A mobile robot needs a tray under the front of its steel chassis plate for the motor controller and some sensors. Distances are from the controller's centre, x forward; heights are from the floor.

- The chassis plate's underside is at 155 mm. The controller, 110 x 120 x 28 mm and 450 g, goes in through a 150 x 130 mm window above it.
- The controller stands at height 58 on four M4 points, 124 mm apart in x and 60 in y.
- A camera carrier stands at the same height, held by two M4 screws from below at x 130, y ±13.
- An ultrasonic sensor faces outward on each side, its back at y ±95, x 123, height 105. It has M3 screws 17 mm above and below its centre, and a plug moulding of 16 x 8 mm between them.
- Castors sweep a 102 mm radius about x 50, y ±203.
- Leads enter from behind and from ahead.
- Nothing hangs below 45 mm. Shocks: 3 g.
- 300 a year.

The sensors' backs and the castors settle the width. A channel 190 mm wide puts its legs at the sensors' backs, and the castors, which reach to 101 mm from the centreline, still pass with 6 mm to spare.

It is 3 mm S235, laser-cut with two bends and welded to the chassis plate. The legs run along both sides of the controller's window, so they also stiffen the plate where it is cut away. Both ends stay open for the leads.

The floor has four 5.4 mm holes for M4 clinch nuts, since nobody can hold a nut under the robot, and two 4.5 mm clearance holes for the carrier's screws. Each leg has a 22 x 14 mm window, which leaves 3 mm round the sensor's plug, between two M3 threads. The length of 250 mm takes the controller and ends 15 mm ahead of the carrier's screws.

CAD program (CadQuery, mm):

```python
"""Front tub.

x is forward, z up; the origin is on the tray's underside at the middle of its length,
20 mm ahead of the controller's centre and 55 mm above the ground.
The places listed below are measured from the ground under the robot's drive axle, 255 mm behind the controller's centre.
"""

import cadquery as cq


def grid(x, y):
    """The corners of a rectangle about the origin."""
    return [(i * x / 2, j * y / 2) for i in (-1, 1) for j in (-1, 1)]


def pair(x, y):
    return [(x, -y), (x, y)]


CLEAR = {3: 3.4, 4: 4.5, 5: 5.5, 6: 6.6}  # ISO 273 medium clearance holes
CLINCH = {4: (5.4, 7.9, 2), 5: (6.4, 8.7, 2), 6: (8.7, 11, 4)}  # self-clinching nuts: hole, body, height
CHASSIS_Z = 155
SHEET = 3
TUB, TUB_Z, TUB_X = (250, 190), 55, 275
CARRIER_FEET = pair(385, 13)
SONAR_X = 378
SONAR_Z = 105
SONAR_HOLES = pair(0, 17)
USB_WAY = (22, 14, 4)
FOOT_L = 14
CONTROLLER = (110, 120)
CONTROLLER_X = 255
CONTROLLER_BOLTS = [(CONTROLLER_X + x, y) for x, y in grid(CONTROLLER[0] + FOOT_L, CONTROLLER[1] / 2)]


def tub_block(width, height, radius):
    """A block as long as the tub, standing on the origin, with its lower long edges rounded."""
    return (
        cq.Workplane("XY")
        .box(TUB[0], width, height, centered=(True, True, False))
        .edges("|X and <Z")
        .fillet(radius)
    )


top = CHASSIS_Z - TUB_Z
tub = tub_block(TUB[1], top, 2 * SHEET).cut(
    tub_block(TUB[1] - 2 * SHEET, top - SHEET, SHEET).translate((0, 0, SHEET))
)

for places, diameter in ((CONTROLLER_BOLTS, CLINCH[4][0]), (CARRIER_FEET, CLEAR[4])):
    tub = tub.cut(
        cq.Workplane("XY")
        .pushPoints([(x - TUB_X, y) for x, y in places])
        .circle(diameter / 2)
        .extrude(2 * SHEET, both=True)
    )

sonar_at = (SONAR_X - TUB_X, 0, SONAR_Z - TUB_Z)
usb_ways = (
    cq.Workplane("XZ", origin=sonar_at)
    .rect(*USB_WAY[:2])
    .extrude(TUB[1], both=True)
    .edges("|Y")
    .fillet(USB_WAY[2])
)
sonar_holes = (
    cq.Workplane("XZ", origin=sonar_at)
    .pushPoints(SONAR_HOLES)
    .circle(3 / 2)
    .extrude(TUB[1], both=True)
)
tub = tub.cut(usb_ways).cut(sonar_holes)

result = tub
```
